Each of an underwater vehicle's four fins turns on an 8 mm shaft that passes from 3 MPa of seawater into a dry housing, and 400 removable carriers a year must guide and seal these shafts. Taking the housing's flat seat as datum, the carrier enters a 27 mm bore 8.5 mm deep and meets M2.5 threads on radius 17 at 0, 140 and 220°; the shaft's head turns 7.4 mm outside, a 25.6 mm gear on the shaft starts 9.6 mm inside, and the inside of a cone passes 11.3 mm above the seat at the shaft. The gear has a notch in which a 3 mm pin on radius 9.5, at 0°, can swing 35° each way as the end stop; the fin brings 30 N at 46 mm outside the seat, water pushes the shaft inward with 150 N, and shaft and gear must come out together with the carrier.

Because the gear is smaller than the 27 mm bore, a plug-shaped carrier can be built up on the bench and drawn out whole. It is turned from 6061-T6 bar and hard anodised.

Two bought flanged bushes, 10 mm outside, sit at the ends, as far apart as the length allows. Their centres are 10.9 mm apart, so 30 N on the fin loads the outer one with 30 × 52.5/10.9 = 144 N, or 4.5 MPa over its 8 × 4 mm. The outer flange also takes the shaft's inward push.

Between the bushes lie two glands, each 2 mm wide and 1.15 mm deep from the shaft's surface, which squeeze a 1.5 mm O-ring by about 23 %. A third ring seals the outside. A hole in the inner face holds the stop pin. The three flange holes keep their uneven spacing, so the stop can't be fitted the wrong way round.

The part in FreeCAD (millimetres):

```python
"""Seal cartridge. Is built up on the bench with its shaft and gear, and comes out as one from the outside."""

import math
import FreeCAD as App
import Part
from FreeCAD import Vector

CLOSE = 0.03
ANODISE = 0.03  # hard anodising takes this from a bore and adds it to a spigot; the sizes are those before the coat
COATED_CLOSE = CLOSE + 2 * ANODISE
EDGE, LEAD_IN = 0.3, 0.5
CLEAR = {2.5: 2.9, 3: 3.4}
SMALL_WIDE = 2
SMALL_DEEP = 1.15
DOWEL_D = 3
CARTRIDGE_D, CARTRIDGE_IN, CARTRIDGE_OUT, CARTRIDGE_NOSE = 27, 8.5, 6.4, 16  # the follower gear passes through the cartridge's seat
CARTRIDGE_FLANGE_D, CARTRIDGE_FLANGE_T, CARTRIDGE_SCREW_R, CARTRIDGE_CLOCKS = 40, 3.5, 17, (0, 140, 220)  # uneven, so that it fits one way only
CARTRIDGE_BORE, CARTRIDGE_GROOVE, GLANDS = 8.2, -5, (-3.5, -0.6)
STOP_R = 9.5
STOP_DEEP = 5
BUSH_D = 10
BUSH_SEAT = 4.2
STOCK_D = 8


def broken(points):
    """A turned outline with its chamfers drawn."""
    out = []
    for k, (d, z, *size) in enumerate(points):
        if not size:
            out.append((d, z))
            continue
        for other in (points[k - 1], points[(k + 1) % len(points)]):
            share = size[0] / math.hypot((other[0] - d) / 2, other[1] - z)
            out.append((d + (other[0] - d) * share, z + (other[1] - z) * share))
    return out


def section(points):
    """The half section of a turned piece."""
    corners = [Vector(d / 2, 0, z) for d, z in broken(points)]
    return Part.Face(Part.makePolygon(corners + corners[:1]))


def band(inner, outer, z, length):
    """The half section of a groove or a sleeve."""
    return section([(inner, z), (outer, z), (outer, z + length), (inner, z + length)])


def revolved(face):
    return face.revolve(Vector(0, 0, 0), Vector(0, 0, 1), 360)


def drilled(d, depth):
    """A hole that ends in the drill's point."""
    return revolved(section([(0, -depth - 0.3 * d), (d, -depth), (d, 0.5), (0, 0.5)]))


def through(d, depth):
    return Part.makeCylinder(d / 2, depth + 1, Vector(0, 0, -depth - 0.5))


CARTRIDGE_HOLES = [App.Placement(Vector(0, 0, 0), App.Rotation(Vector(0, 0, 1), clock))
                   * App.Placement(Vector(CARTRIDGE_SCREW_R, 0, CARTRIDGE_FLANGE_T), App.Rotation())
                   for clock in CARTRIDGE_CLOCKS]
CARTRIDGE_OUTSIDE = [(CARTRIDGE_D - COATED_CLOSE, -CARTRIDGE_IN, LEAD_IN), (CARTRIDGE_D - COATED_CLOSE, 0), (CARTRIDGE_FLANGE_D, 0, EDGE), (CARTRIDGE_FLANGE_D, CARTRIDGE_FLANGE_T, EDGE),
                     (CARTRIDGE_NOSE, CARTRIDGE_FLANGE_T), (CARTRIDGE_NOSE, CARTRIDGE_OUT, EDGE)]
BUSH_HOLE, STOP_HOLE = BUSH_D + ANODISE, DOWEL_D + ANODISE
CARTRIDGE_INSIDE = [(BUSH_HOLE, CARTRIDGE_OUT, EDGE), (BUSH_HOLE, CARTRIDGE_OUT - BUSH_SEAT), (CARTRIDGE_BORE, CARTRIDGE_OUT - BUSH_SEAT),
                    (CARTRIDGE_BORE, BUSH_SEAT - CARTRIDGE_IN), (BUSH_HOLE, BUSH_SEAT - CARTRIDGE_IN), (BUSH_HOLE, -CARTRIDGE_IN, EDGE)]
STOP_SEAT = App.Placement(Vector(STOP_R, 0, -CARTRIDGE_IN), App.Rotation(Vector(1, 0, 0), 180))

cartridge = revolved(section(CARTRIDGE_OUTSIDE + CARTRIDGE_INSIDE))
cartridge = cartridge.cut(revolved(band(CARTRIDGE_D - 2 * SMALL_DEEP, CARTRIDGE_D, CARTRIDGE_GROOVE, SMALL_WIDE)))
for z in GLANDS:
    cartridge = cartridge.cut(revolved(band(STOCK_D, STOCK_D + 2 * SMALL_DEEP, z, SMALL_WIDE)))
for place in CARTRIDGE_HOLES:
    cartridge = cartridge.cut(through(CLEAR[2.5], CARTRIDGE_FLANGE_T).transformed(place.toMatrix()))
cartridge = cartridge.cut(drilled(STOP_HOLE, STOP_DEEP + 0.5).transformed(STOP_SEAT.toMatrix()))

result = cartridge
Part.show(result)
```
